On each axle of a small rover, a bracket must hold the outer end of the wheel drive from the central leg. Take the axle's middle as datum: x along it, y away from the rover, z up. The leg's arm has its back face at y -8 and M3 threads at x 14.5, z 49 and x 10, z 41; its outer edge leans, from x 23 at z 49 to x 18.4 at z 41. The drive is a 23.97 mm tube on the axle, with a 28 mm flange from x 79.5 to 81 that has a flat 12.6 above the axis. Its inner end, from x 13 to 30, is clamped in a sleeve on the leg. A brace bolts on by M3 at y -19.5, z 32, with its outer face at x 70.5. The wheel's hub turns from x 84 outward. Landing lifts the tube's end with up to about 750 N, and the drive twists with 3 N m. Ten a year, in abrasive dust.

The load path runs from a ring round the drive, up a hanger, and inward along a sloping beam to the arm. Alone, the beam would reach 750 x 49 / 131 = 280 MPa at the inner end of its thin plate, 49 mm from the ring, and 6061-T6 yields at about 276. So the tube has to serve as a tie: the beam thrusts square on the arm's leaning edge, and the flange, outside the ring, holds the ring in with about 750 / tan 30° = 1.3 kN. The clamp on the tube's inner end must hold that pull, and be tight before the wheels take any load. Ten a year are milled from 6061 block in three set-ups.

The hanger is 4.5 mm thick and ends at x 81, which leaves 3 mm to the turning hub. Its 24 mm bore slides over the tube. A recess takes the flange, and the ledge above bears on the flange's flat, so the 3 N m goes into the bracket without a key.

The beam is 15 mm deep. Along its middle it is a 3.5 mm plate with a 3 mm rib on its back, which saves weight. Its inner end steps back to lie 5 mm thick behind the arm, with a shoulder along the arm's leaning edge and two clearance holes. A lug 10.5 mm thick gives the brace's screw its thread.

CAD program (FreeCAD, mm):

```python
"""Left outrigger."""

import math
import FreeCAD as App
import Part
from FreeCAD import Vector

WHEELBASE = 300
CLEAR = {2: 2.4, 3: 3.4, 4: 4.5, 5: 5.5}
CORNER_R = 3.2  # milled inside corners
LEAD_IN = 0.4  # chamfer at the mouth of a bore
BOX_L = 284
TAB_X = 33.75
FORK_BACK = (BOX_L - WHEELBASE) / 2
FORK_FRONT = 3
ARM_W = 14.5
ARM_ANGLE = 30
ARM_KNEE_Z = 84
LAP_SCREWS = [(14.5, 49), (10, 41)]  # x and z of the screws into the arm, the upper one first
BEAM_FRONT, BEAM_BACK, BEAM_ANGLE, BEAM_DEPTH = -4, -13, 26, 15
BEAM_TOE_Z = 14  # its lower edge, at the hanger
BEAM_PLATE, BEAM_RIB, BEAM_RIB_FROM, BEAM_RIB_TO = 3.5, 3, 29, 62  # a plate with a rib on its back
BEAM_HEEL, BEAM_BLEND_R = 2.5, 10
LAP_TOE, LAP_TIP, LAP_SHOULDER, LAP_EDGE, LAP_R, LAP_PLAY = 3.5, 13.5, 21, 3.5, 3, 0.05  # the end that lies behind the fork
HANGER_IN, HANGER_OUT, HANGER_TOP, HANGER_R = 76.5, 81, 37, 6
HANGER_FRONT, HANGER_KNEE_Z = 8.5, 11  # where it leaves the ring
RING_D, RING_OUT = 28, 79.5
LUG_BACK, LUG_BOTTOM = -24, 26
STRUT_D = 6
STRUT_X = 67.5
STRUT_FACE = STRUT_X + STRUT_D / 2
STRUT_LOW = (-19.5, 32)  # its eye on the outrigger
SLEEVE_BORE = 24
FLANGE_FLAT = 12.6  # lies under the hanger's ledge and takes the motor's torque


def cos(angle):
    return math.cos(math.radians(angle))


def tan(angle):
    return math.tan(math.radians(angle))


def rounded(points, plane):
    """A face on the plane through (x, y) or (x, y, corner radius) points."""
    corners = []  # where each corner starts, its middle if it is round, and where it ends
    for i, point in enumerate(points):
        corner = Vector(point[0], point[1], 0)
        if len(point) == 2:
            corners.append((corner, None, corner))
            continue
        r = point[2]
        before, after = points[i - 1], points[(i + 1) % len(points)]
        back = (Vector(before[0], before[1], 0) - corner).normalize()
        ahead = (Vector(after[0], after[1], 0) - corner).normalize()
        half = back.getAngle(ahead) / 2
        middle = corner + (back + ahead).normalize() * (r / math.sin(half) - r)
        corners.append((corner + back * (r / math.tan(half)), middle, corner + ahead * (r / math.tan(half))))
    edges = []
    for i, (start, middle, end) in enumerate(corners):
        edges.append(Part.LineSegment(corners[i - 1][2], start).toShape())
        if middle is not None:
            edges.append(Part.Arc(start, middle, end).toShape())
    face = Part.Face(Part.Wire(edges))
    face.Placement = plane
    return face


def front_plane(y):
    """Profiles in (x, z) at this y."""
    return App.Placement(Vector(0, y, 0), App.Rotation(Vector(1, 0, 0), 90))


def side_plane(x):
    """Profiles in (y, z) at this x."""
    return App.Placement(Vector(x, 0, 0), App.Rotation(Vector(1, 1, 1), 120))


ARM_OUT = TAB_X + ARM_W / 2
OUTER_KNEE_Z = ARM_KNEE_Z - ARM_W * tan(ARM_ANGLE / 2)


def arm_outer_x(z):
    return ARM_OUT - (OUTER_KNEE_Z - z) * tan(ARM_ANGLE)


def beam_z(x, up=0):
    """The height of the outrigger's lower edge at x, or of a line that far above it."""
    return BEAM_TOE_Z + (HANGER_IN - x) * tan(BEAM_ANGLE) + up / cos(BEAM_ANGLE)


def beam_x(z, up=0):
    return HANGER_IN - (z - BEAM_TOE_Z - up / cos(BEAM_ANGLE)) / tan(BEAM_ANGLE)


def make_left_outrigger():
    """A beam that laps behind the fork's arm, and a hanger whose ring carries the drive's outer end."""
    lap_low, lap_high, toe = LAP_SCREWS[1][1] - LAP_EDGE, beam_z(LAP_SHOULDER, BEAM_DEPTH), BEAM_TOE_Z - BEAM_HEEL
    beam = rounded([(HANGER_OUT, toe), (HANGER_OUT, HANGER_TOP), (beam_x(HANGER_TOP, BEAM_DEPTH), HANGER_TOP, BEAM_BLEND_R),
                    (LAP_SHOULDER, lap_high, 2), (LAP_TIP, lap_high, LAP_R), (LAP_TOE, lap_low, LAP_R), (beam_x(lap_low), lap_low, BEAM_BLEND_R),
                    (HANGER_IN, BEAM_TOE_Z, CORNER_R), (HANGER_IN, toe)], front_plane(BEAM_FRONT))
    outrigger = beam.extrude(Vector(0, BEAM_BACK - BEAM_FRONT, 0))

    below, above = lap_low - 1, lap_high + 1
    rebate = rounded([(0, below), (arm_outer_x(below) + LAP_PLAY, below), (arm_outer_x(above) + LAP_PLAY, above), (0, above)],
                     front_plane(BEAM_FRONT))
    outrigger = outrigger.cut(rebate.extrude(Vector(0, FORK_BACK - BEAM_FRONT, 0)))

    for rib, edge in (((BEAM_DEPTH - BEAM_RIB) / 2, -5), ((BEAM_DEPTH + BEAM_RIB) / 2, BEAM_DEPTH + 5)):
        a, b = BEAM_RIB_FROM, BEAM_RIB_TO
        relief = rounded([(a, beam_z(a, edge)), (a, beam_z(a, rib), CORNER_R), (b, beam_z(b, rib), CORNER_R), (b, beam_z(b, edge))],
                         front_plane(BEAM_BACK))
        outrigger = outrigger.cut(relief.extrude(Vector(0, BEAM_FRONT - BEAM_BACK - BEAM_PLATE, 0)))

    width = HANGER_OUT - HANGER_IN
    hanger = rounded([(HANGER_FRONT, 0), (HANGER_FRONT, HANGER_KNEE_Z), (FORK_FRONT, HANGER_TOP, HANGER_R), (BEAM_BACK, HANGER_TOP), (BEAM_BACK, 0)],
                     side_plane(HANGER_IN)).extrude(Vector(width, 0, 0))
    ring = Part.makeCylinder(RING_D / 2, width, Vector(HANGER_IN, 0, 0), Vector(1, 0, 0))
    hanger = hanger.fuse(ring).removeSplitter()
    knee = Vector(HANGER_IN + width / 2, HANGER_FRONT, HANGER_KNEE_Z)
    hanger = hanger.makeFillet(CORNER_R, [min(hanger.Edges, key=lambda e: e.CenterOfMass.distanceToPoint(knee))])
    outrigger = outrigger.fuse(hanger).removeSplitter()

    # the seat of the housing's flange, under a ledge
    seat = Part.makeBox(HANGER_OUT - RING_OUT, 2 * RING_D, 2 * RING_D,
                        Vector(RING_OUT, -RING_D, FLANGE_FLAT + 0.05 - 2 * RING_D))
    outrigger = outrigger.cut(seat)

    lug = Part.makeBox(HANGER_OUT - STRUT_FACE, BEAM_BACK - LUG_BACK, HANGER_TOP - LUG_BOTTOM,
                       Vector(STRUT_FACE, LUG_BACK, LUG_BOTTOM))
    outrigger = outrigger.fuse(lug).removeSplitter()

    for radius, (y, z) in ((SLEEVE_BORE / 2, (0, 0)), (3 / 2, STRUT_LOW)):
        outrigger = outrigger.cut(Part.makeCylinder(radius, HANGER_OUT - STRUT_X, Vector(STRUT_X, y, z), Vector(1, 0, 0)))
    mouth = [e for e in outrigger.Edges
             if isinstance(e.Curve, Part.Circle)
             and abs(2 * e.Curve.Radius - SLEEVE_BORE) < 1e-3
             and abs(e.Curve.Center.x - RING_OUT) < 1e-3]
    outrigger = outrigger.makeChamfer(LEAD_IN, mouth)

    for x, z in LAP_SCREWS:
        outrigger = outrigger.cut(Part.makeCylinder(CLEAR[3] / 2, BEAM_FRONT - BEAM_BACK, Vector(x, BEAM_BACK, z), Vector(0, 1, 0)))
    return outrigger


result = make_left_outrigger()
Part.show(result)
```
